- Gives a hydraulic hose fitting its thread on a cylinder tube that is too thin to hold one.
- Tube: 76.2 mm outside diameter. The boss is welded to it, square to its axis.
- Fitting: a banjo with a G3/8 hollow bolt, which reaches 11 mm into the boss. The banjo seals on a flat face, 23 mm across, 51.6 mm from the tube's axis.
- Oil comes through a 5 mm hole in the tube, 5 mm off the boss's centre.
- One boss stands 13.5 mm from the tube's end and must not overhang it. A cap closes that end, level with the tube's outside; its groove weld takes up the first 4 mm beyond the tube.
- Pressure 190 bar; the hose tugs and swings.
- 1,000 a year.

Two limits set the diameter: at least 23 mm for the seal, and less than 27 so as not to overhang the tube. Bar of 25.4 mm fits between. But it leaves only 0.8 mm of tube at the end, where the boss's weld, a fillet with 4 mm legs, would find no footing. So the cap is welded on first and its weld ground flush before the boss goes on: the fillet then has 4.8 mm to lie on. Round the 16.66 mm thread it leaves 4.4 mm of wall, which 190 bar stretches at 48 MPa. S355 matches the tube for welding.

The boss is 16 mm long. Its foot is milled to a saddle of the tube's radius, so it sits down all round and the weld has no gap to bridge. The tube's crown rises 2.5 mm into the saddle. That leaves 13.5 mm for the bolt's 11 mm.

The thread runs right through. The bore is therefore wide enough to take in the oil hole, although that lies off centre, and chips fall out.

Turning makes the blank, then the saddle is milled and the thread cut.

The part in CadQuery (millimetres):

```python
"""Port boss. Z = 0 lies 35.6 mm out from the tube's axis, which runs along X; the banjo's face is at Z = 16."""

import cadquery as cq

BARREL_D = 76.2
PORT_SEAT = 35.6
PORT_BOSS_D = 25.4  # its fillet reaches over the end cap's weld, which is laid first and ground flush
PORT_BOSS_L = 16
G38 = 16.66


def sleeve(bore, outside, length):
    return cq.Workplane("XY").circle(outside / 2).circle(bore / 2).extrude(length)


barrel = (
    cq.Workplane("YZ", origin=(0, 0, -PORT_SEAT))
    .circle(BARREL_D / 2)
    .extrude(PORT_BOSS_D, both=True)
)

# G3/8 to ISO 228, with a saddle for the barrel
boss = sleeve(G38, PORT_BOSS_D, PORT_BOSS_L).cut(barrel)

result = boss
```
